Inside a sealed survey boat, a circuit board and an autopilot need one housing on the equipment shelf. 30 a year.

Datum: housing's centre, x across, y aft.
- Shelf: M4 threads on 130 x 104 mm.
- Board: 104 x 84 x 1.6 mm, centred at x = -26, holes on 96 x 76 mm, 10 mm of free height below.
- Autopilot: 44 x 78 x 22 mm, centred at x = 58, screws at y = ±46, at the board's height.
- Both, and a flat clear cover, are held by 2.9 x 9.5 mm tapping screws.
- Leads of 3 to 4 mm, up to two together, leave aft at x = -59, -37, -15, 7, 46, 58 and 70, and forward at the first five.
- Each lead needs strain relief at its exit, by a 2.5 mm cable tie.
- Dry air, vibration, occasional access.

Twelve lead exits with strain relief, and posts at several heights, would make a sheet-metal box fiddly. Printed in nylon powder, they all come in one piece with no tool.

The box is 180 x 124 x 44 mm with 3 mm walls, open at the top. Six posts rise 10 mm from the floor for board and autopilot. Above them the autopilot's 22 mm leaves 9 mm to the cover. Four taller posts on 168 x 112 mm merge with the walls and carry the cover. All ten have 2.3 mm pilot holes, 10 mm deep, for the tapping screws.

Each exit is an 8 x 7 mm hole, large enough for two leads. From its sill a tongue 7 mm wide reaches outwards. The tie goes round lead and tongue, and a wider head at the end stops it slipping off.

Four 5 mm holes in the floor fit the shelf's M4 threads with some play.

The part in CadQuery (millimetres):

```python
"""Control box."""

import cadquery as cq

SIDES = (1, -1)  # port, starboard
SHEET = 3
TIES = {"Power tie": (18, 9, 4.8), "Lead tie": (14, 8, 3.6), "Signal tie": (7, 4, 2.5)}  # width and height of the bundle, and the band
BOX = (180, 124, 44)
BOX_WALL = 3
BOX_SCREWS = (130, 104)
LID_SCREWS = (168, 112)
BOARD_HOLES = (96, 76)
BOARD_AT = -26
BOARD_T = 1.6
BOARD_LIFT = 10
BOARD_PLUGS, AUTOPILOT_AT = (-33, -11, 11, 33), 58
BOX_PORTS = (*(BOARD_AT + x for x in BOARD_PLUGS), 46, 58, 70)  # cable holes along the aft wall; the front wall has the first five
PORT, TONGUE_L = (8, 7), 10  # each lead is tied to a tongue outside its hole
PORT_Z = BOX_WALL + BOARD_LIFT + BOARD_T + 5
BOX_HOLES = [(i * BOX_SCREWS[0] / 2, j * BOX_SCREWS[1] / 2) for i in SIDES for j in SIDES]
BOARD_POSTS = [(BOARD_AT + i * BOARD_HOLES[0] / 2, j * BOARD_HOLES[1] / 2) for i in SIDES for j in SIDES]
LID_HOLES = [(i * LID_SCREWS[0] / 2, j * LID_SCREWS[1] / 2) for i in SIDES for j in SIDES]
AUTOPILOT_SCREWS = [(AUTOPILOT_AT, end * 46) for end in SIDES]
PILOT_D = 2.3

box = (
    cq.Workplane("XY")
    .box(*BOX, centered=(True, True, False))
    .edges("|Z")
    .fillet(6)
    .faces(">Z")
    .shell(-BOX_WALL)
)

for places, radius, high in (
    (LID_HOLES, 5, BOX[2]),
    (BOARD_POSTS, 4, BOX_WALL + BOARD_LIFT),
    (AUTOPILOT_SCREWS, 4, BOX_WALL + BOARD_LIFT),
):
    posts = cq.Workplane("XY").pushPoints(places).circle(radius).extrude(high)
    pilots = cq.Workplane("XY", origin=(0, 0, high)).pushPoints(places).circle(PILOT_D / 2).extrude(-10)
    box = box.union(posts).cut(pilots)

box = box.cut(cq.Workplane("XY").pushPoints(BOX_HOLES).circle(2.5).extrude(BOX_WALL + 1))

for wall, count in ((-1, 5), (1, 7)):
    sill = cq.Plane(origin=(0, wall * BOX[1] / 2, PORT_Z - 2))  # the sill of each hole
    ports = (
        cq.Workplane(sill)
        .pushPoints([(x, 0) for x in BOX_PORTS[:count]])
        .rect(PORT[0], 2 * BOX_WALL)
        .extrude(PORT[1])
    )
    tongues = (
        cq.Workplane(sill)
        .pushPoints([(x, wall * TONGUE_L / 2) for x in BOX_PORTS[:count]])
        .rect(TIES["Signal tie"][0], TONGUE_L)
        .extrude(-SHEET)
    )
    heads = (  # its head keeps the tie on
        cq.Workplane(sill)
        .pushPoints([(x, wall * (TONGUE_L + 1)) for x in BOX_PORTS[:count]])
        .rect(PORT[0] + 2, 2)
        .extrude(-SHEET)
    )
    box = box.cut(ports).union(tongues).union(heads)

result = box
```
